- Lower half of a spinning atomizer on a spraying drone: it breaks liquid into drops at its rim.
- Datum: the shoulder of the motor shaft, 12 mm across, facing down.
- Below it the shaft is 6 mm with a flat 2.5 mm from its axis. Its M6 thread begins 5 mm under the shoulder, and a nut clamps the disc from below.
- A flat ring, 80 mm outside and 48 mm inside, is welded on top with its underside 1 mm below the shoulder. Liquid enters through the ring's eye, up to 6 L/min, and must leave between the two.
- Speed up to 14,000 rpm.
- Pesticides, fertiliser and fine grit.
- 60,000 a year.

Liquid that only lies on a smooth disc slips and leaves unevenly. Here 24 radial vanes carry it round and split it into equal streams. They run from 22 to 39 mm radius, are 1.2 mm thick and 3 mm high, and their tops are the weld face for the ring. They start just inside the ring's eye, so all the liquid passes between them.

The plate is 80 mm across and 2 mm thick. A hub 6 mm high fills the space between shoulder and nut, so the nut clamps it firmly. A flat in the 6.1 mm bore takes the drive.

At 14,000 rpm the rim runs at 59 m/s, which gives only about 4 MPa near the bore. PA6-GF30 is therefore strong enough, and a light disc is easier on the motor's bearings. Hub and vanes stand on one side, so a plain two-part mould forms it.

The part in FreeCAD (millimetres):

```python
"""Spray disc, z up along the shaft; the shoulder that the hub meets is at z = -381."""

import math
import FreeCAD as App
import Part
from FreeCAD import Vector

DISC_D, DISC_Z, DISC_VANES, DISC_SHAFT = 80, -387, 24, 6


def post(at, z0, z1, d, draft):
    """A round bar, d across at its start, that narrows by the draft."""
    length = z1 - z0
    return Part.makeCone(d / 2, d / 2 - length * math.tan(math.radians(draft)), length, Vector(*at, z0))


def slab(x0, x1, y0, y1, z0, z1, draft):
    """An oblong at z0, extruded to z1 and narrowing by the draft."""
    inset = (z1 - z0) * math.tan(math.radians(draft))
    # a wedge narrows along y, so it is stood up along z
    solid = Part.makeWedge(x0, z0, y0, y0 + inset, x0 + inset,
                           x1, z1, y1, y1 - inset, x1 - inset)
    solid.rotate(Vector(0, 0, 0), Vector(1, 0, 0), 90)
    return solid


def beyond(point, normal):
    """All that lies past a plane, within reach of the shaft."""
    solid = Part.makeBox(40, 40, 20, Vector(-20, -20, 0))
    solid.Placement = App.Placement(point, App.Rotation(Vector(0, 0, 1), normal)) * solid.Placement
    return solid


plate = Part.makeCone(DISC_D / 2, DISC_D / 2 - 0.1, 2, Vector(0, 0, DISC_Z))
hub = Part.makeCone(6.5, 6, 4, Vector(0, 0, DISC_Z + 2))
vane = slab(22, DISC_D / 2 - 1, -0.6, 0.6, DISC_Z + 2, DISC_Z + 5, 2)
vanes = [vane.rotated(Vector(0, 0, 0), Vector(0, 0, 1), i * 360 / DISC_VANES) for i in range(DISC_VANES)]
disc = plate.multiFuse([hub] + vanes).removeSplitter()

bore = post((0, 0), DISC_Z, DISC_Z + 7, DISC_SHAFT + 0.1, -0.6)
bore = bore.cut(beyond(Vector(2.6, 0, DISC_Z), Vector(1, 0, -0.012)))  # keyed by the shaft's flat
disc = disc.cut(bore)

result = disc
Part.show(result)
```
